This gear turns the drive of a small toy through a right angle and slows it 3:1. An upright 8-tooth acetal pinion, module 0.5 and 5.2 mm across its tips, stands 4.6 to 9.4 mm above the gear's level axis. The motor's 2 mm shaft runs on below it, to 2.5 mm above that axis. Positions along that axis count from the pinion's centre, left positive. The gear in turn drives a 30-tooth acetal wheel, which lies between -7 and -4.5 mm on a parallel axis 10.1 mm away. From -4.5 to -1.4 mm that axis carries a spacer 6.4 mm across. Between -1.1 and +1.1 mm the tips of a later 36-tooth wheel come within 2.6 mm of the gear's own axis. The gear runs free on a fixed 2 mm steel pin, between a 3.3 mm boss at -7.1 and a wall at +7.6. It is greased, turns at 3,300 rpm and carries up to 4 mN m. One goes in each of 100,000 toys a year.

Both mating gears are acetal, so I mould this one in nylon; the unlike pair runs better than acetal on itself. One moulding combines face teeth, a spur pinion and a hub.

Three to one from 8 teeth asks for 24 face teeth. They lie between radii of 5.7 and 6.7 mm, within the motor pinion's length. Their roots widen outward because the pitch grows from 1.49 to 1.75 mm. The tooth floor at -2.8 mm leaves 0.2 mm under the pinion's tips. The disc's radius of 6.76 mm just clears the neighbour's spacer, which begins 6.9 mm away.

The spur pinion has 10 teeth and is 2.9 mm wide, covering the 2.5 mm wheel. A 3.7 mm hub runs on to +7.4 mm; it clears the end of the motor's shaft by 0.65 mm and the 36-tooth wheel by 0.8 mm. Boss and wall thus hold the gear endwise with 0.3 mm of play, without a clip. The bore is 2.1 mm on the 2 mm pin.

The model, in FreeCAD:

```python
"""Crown gear. Its level axis stands upright here: z runs to the left, from the motor pinion's centre."""

import math
import FreeCAD as App
import Part
from FreeCAD import Vector

PIN_DRAFT = 0.6  # degrees, on the hub; the bore is straight
PIN_BORE = 2.1
MODULE = 0.5
BACKLASH = 0.05
PINION_SHIFT = 0.3
CROWN_TEETH = 24
PINION_TEETH = 10
GEAR_END = -7
CROWN_X = (GEAR_END, -4.1, -2.8, -1.7)
CROWN_TOOTH = [(5.7, 0.42, 0.22), (6.7, 0.72, 0.16)]  # radius, half width at root and tip
CASE_IN = 7.6


def slope(degrees):
    return math.tan(math.radians(degrees))


def gear_outline(teeth, shift, z, tip_off=0):
    """Involute teeth at 20 degrees, the first on +x."""
    pitch_r, pressure = MODULE * teeth / 2, math.radians(20)
    base = pitch_r * math.cos(pressure)
    tip = pitch_r + MODULE * (1 + shift) - tip_off
    root = pitch_r - MODULE * (1.25 - shift)

    def involute(angle):
        return math.tan(angle) - angle

    def half(r):
        thickness = MODULE * (math.pi / 2 + 2 * shift * math.tan(pressure)) - BACKLASH
        return thickness / (2 * pitch_r) + involute(pressure) - involute(math.acos(min(base / r, 1)))

    def spot(k, way, r):
        angle = 2 * math.pi * k / teeth + way * half(r)
        return Vector(r * math.cos(angle), r * math.sin(angle), z)

    start, edges = max(base, root), []
    middle = (start + tip) / 2
    for k in range(teeth):
        if start > root:
            edges.append(Part.makeLine(spot(k, -1, root), spot(k, -1, start)))
        edges.append(Part.Arc(spot(k, -1, start), spot(k, -1, middle), spot(k, -1, tip)).toShape())
        edges.append(Part.makeLine(spot(k, -1, tip), spot(k, 1, tip)))
        edges.append(Part.Arc(spot(k, 1, tip), spot(k, 1, middle), spot(k, 1, start)).toShape())
        if start > root:
            edges.append(Part.makeLine(spot(k, 1, start), spot(k, 1, root)))
        edges.append(Part.makeLine(spot(k, 1, root), spot(k + 1, -1, root)))
    return Part.Face(Part.Wire(edges))


def spur(teeth, z0, z1):
    return gear_outline(teeth, PINION_SHIFT, z0, 0.04).extrude(Vector(0, 0, z1 - z0))


def gear_hub(face):
    """From a gear's face to the left wall of the case."""
    length = CASE_IN - 0.2 - face
    return Part.makeCone(3.7 / 2, 3.7 / 2 - length * slope(PIN_DRAFT), length, Vector(0, 0, face))


end, back, root, tip = CROWN_X
sections = []
for r, wide, narrow in CROWN_TOOTH:
    sections.append(Part.makePolygon([
        Vector(r, -wide, root),
        Vector(r, wide, root),
        Vector(r, narrow, tip),
        Vector(r, -narrow, tip),
        Vector(r, -wide, root),
    ]))
tooth = Part.makeLoft(sections, True, True)
teeth = [tooth.rotated(Vector(0, 0, 0), Vector(0, 0, 1), 360 * k / CROWN_TEETH) for k in range(CROWN_TEETH)]

gear = spur(PINION_TEETH, end, back)
disc = Part.makeCylinder(CROWN_TOOTH[-1][0] + 0.06, root - back, Vector(0, 0, back))
gear = gear.fuse(disc).removeSplitter()
gear = gear.multiFuse(teeth).removeSplitter()
gear = gear.fuse(gear_hub(root)).removeSplitter()
gear = gear.cut(Part.makeCylinder(PIN_BORE / 2, CASE_IN - end + 2, Vector(0, 0, end - 1)))

result = gear
Part.show(result)
```
